Needed: the rear wall of a sealed strain wave gear, which also carries the rotor's front bearing. Heights run forward from the motor barrel's front face.
- Barrel: 78 mm bore, twelve M3 screws passing on 84 mm from 0°, 2 mm dowel there at 45°. Its winding, 70.2 mm across, ends at 0.6 mm.
- The gear's clamped brim lies at 3.5 mm; its 72 mm bore is centred within 0.01 mm. Its diaphragm begins at 7.8 mm and must stay free. Inside stands a cup of 49 mm bore. A 72 × 1 mm O-ring lies in a step, 74.8 mm across and 0.75 mm deep, at the rear of the brim's bore.
- Four M3 button screws at 15° and every 90° pull plate and brim forward; their heads, 5.7 × 1.65 mm, may not touch the barrel.
- Ball bearing 30 × 42 × 7 from 5.5 to 12.5 mm, held from behind by an M44 × 0.75 ring nut against 300 N.
- Shaft seal 35 × 42 × 4 from 14.5 to 18.5 mm.
- Outside 90 mm; 1,500 a year.

Bearing, seal and brim must share one axis, so I put their seats in one turned piece of 6061, anodised black with the seats masked.

A 90 mm flange, 3.5 mm thick, lies between barrel and brim. From it a 71.99 mm pilot enters the brim's bore with 0.01 mm of play. The flange's front face shuts the brim's step and squeezes the O-ring by a quarter, which seals this joint. The web ends at 7.0 mm, which leaves 0.8 mm to the diaphragm.

The boss is 46.5 mm across, so it stands inside the cup with over 1 mm to spare all round, and bearing and seal take no length of their own behind the gear. Its wall is 2.25 mm at the seal. Between the two 42 mm seats a lip of 39 mm bore is the shoulder for both.

A 75 mm recess behind leaves 0.9 mm to the winding. Four notches, 6.6 mm wide and 2.2 mm deep, sink the button heads 0.55 mm below the rear face and leave 1.3 mm of plate under them.

The part in build123d (millimetres):

```python
"""Gear plate. Closes the gear from behind, and carries the rotor's front bearing and seal."""

import math
from build123d import *

def polar(r, angle):
    return r * math.cos(math.radians(angle)), r * math.sin(math.radians(angle))


def circle(d, count, first=0):
    """Evenly spaced places on a bolt circle."""
    return [polar(d / 2, first + 360 * k / count) for k in range(count)]


BARREL_D = 90
COVER_H = 10.5
HOUSING_H = 42
PLATE_H = 3.5
BRIM_H = 3
HOUSING_Z = COVER_H
PLATE_Z = HOUSING_Z + HOUSING_H
BRIM_Z = PLATE_Z + PLATE_H
RING_Z = BRIM_Z + BRIM_H
SEAM = 0.15
LEAD = 0.3
PILOT = 0.01
FIT = 0.03
BEARING_FIT = 0.01
SPIGOT_H = 1.5
DOWEL_D = 2
FIXED_PCD = 84
BOLT_HOLE_D = 3.5
FIXED_HOLES = circle(FIXED_PCD, 12)
NOTCH_AT = 15
NOTCH_W = 6.6
NOTCH_H = 2.2
GEAR_SCREWS = circle(FIXED_PCD, 4, NOTCH_AT)
PLATE_DOWEL = [polar(FIXED_PCD / 2, 45)]
BRIM_BORE_D = 72
DIAPHRAGM_Z = RING_Z + 1.6
FRONT_BORE_D = 30
FRONT_D = 42
REAR_BORE_D = 25
REAR_D = 37
BEARING_H = 7
FRONT_JOURNAL_D, FRONT_SEAT_D, REAR_JOURNAL_D, REAR_SEAT_D = (d + BEARING_FIT for d in (FRONT_BORE_D, FRONT_D, REAR_BORE_D, REAR_D))
FRONT_Z = BRIM_Z + 2
SHAFT_SEAL_H = 4
SHAFT_SEAL_Z = FRONT_Z + BEARING_H + 2
PLATE_BOSS_D, PLATE_LIP_D, PLATE_WEB_Z, PLATE_ROOM_D = 46.5, 39, DIAPHRAGM_Z - 1.1, 75
NUT_D = 44
NUT_Z = FRONT_Z - 4
NUT_ROOM_Z = FRONT_Z + 0.3
NUT_RELIEF_D = NUT_D + 0.2
STATOR_D = 78
RELIEF_W = 1.3
NUT_RELIEF_Z = NUT_ROOM_Z - RELIEF_W
GEAR_PLATE = [
    (FRONT_SEAT_D, NUT_ROOM_Z, LEAD), (NUT_RELIEF_D, NUT_ROOM_Z), (NUT_RELIEF_D, NUT_RELIEF_Z), (NUT_D, NUT_RELIEF_Z), (NUT_D, NUT_Z, 0.1), (PLATE_ROOM_D, NUT_Z), (PLATE_ROOM_D, PLATE_Z - SPIGOT_H),
    (STATOR_D - FIT, PLATE_Z - SPIGOT_H, LEAD), (STATOR_D - FIT, PLATE_Z), (BARREL_D, PLATE_Z, SEAM), (BARREL_D, BRIM_Z, SEAM), (BRIM_BORE_D - PILOT, BRIM_Z),
    (BRIM_BORE_D - PILOT, PLATE_WEB_Z, 1), (PLATE_BOSS_D, PLATE_WEB_Z), (PLATE_BOSS_D, SHAFT_SEAL_Z + SHAFT_SEAL_H + LEAD, LEAD), (FRONT_D, SHAFT_SEAL_Z + SHAFT_SEAL_H + LEAD, LEAD),
    (FRONT_D, SHAFT_SEAL_Z), (PLATE_LIP_D, SHAFT_SEAL_Z), (PLATE_LIP_D, FRONT_Z + BEARING_H), (FRONT_SEAT_D, FRONT_Z + BEARING_H)]
UP = (Align.CENTER, Align.CENTER, Align.MIN)


def section(outline, zero=0):
    """The half section of a turned piece whose origin lies at the level zero."""
    with BuildSketch() as half:
        Polygon(*[(d / 2, z - zero) for d, z, *_ in outline], align=None)
        for d, z, size in (corner for corner in outline if len(corner) == 3):
            vertex = half.vertices().sort_by_distance((d / 2, z - zero))[0]
            chamfer(vertex, size) if size > 0 else fillet(vertex, -size)
    return Plane.XZ * half.sketch


def bore(places, d, z, depth):
    """Holes from the face z: downward, or upward if the depth is negative."""
    with Locations([(x, y, min(z, z - depth)) for x, y in places]):
        Cylinder(d / 2, abs(depth), align=UP, mode=Mode.SUBTRACT)


with BuildPart() as plate:
    revolve(section(GEAR_PLATE, PLATE_Z))
    bore(FIXED_HOLES + GEAR_SCREWS, BOLT_HOLE_D, PLATE_H, PLATE_H)
    bore(PLATE_DOWEL, DOWEL_D, PLATE_H, PLATE_H)
    with BuildSketch(Plane.XY.offset(NOTCH_H)):
        with PolarLocations(BARREL_D / 2, len(GEAR_SCREWS), NOTCH_AT):
            SlotCenterToCenter(BARREL_D - FIXED_PCD, NOTCH_W)
    extrude(amount=-NOTCH_H - SPIGOT_H, mode=Mode.SUBTRACT)

result = plate.part
```
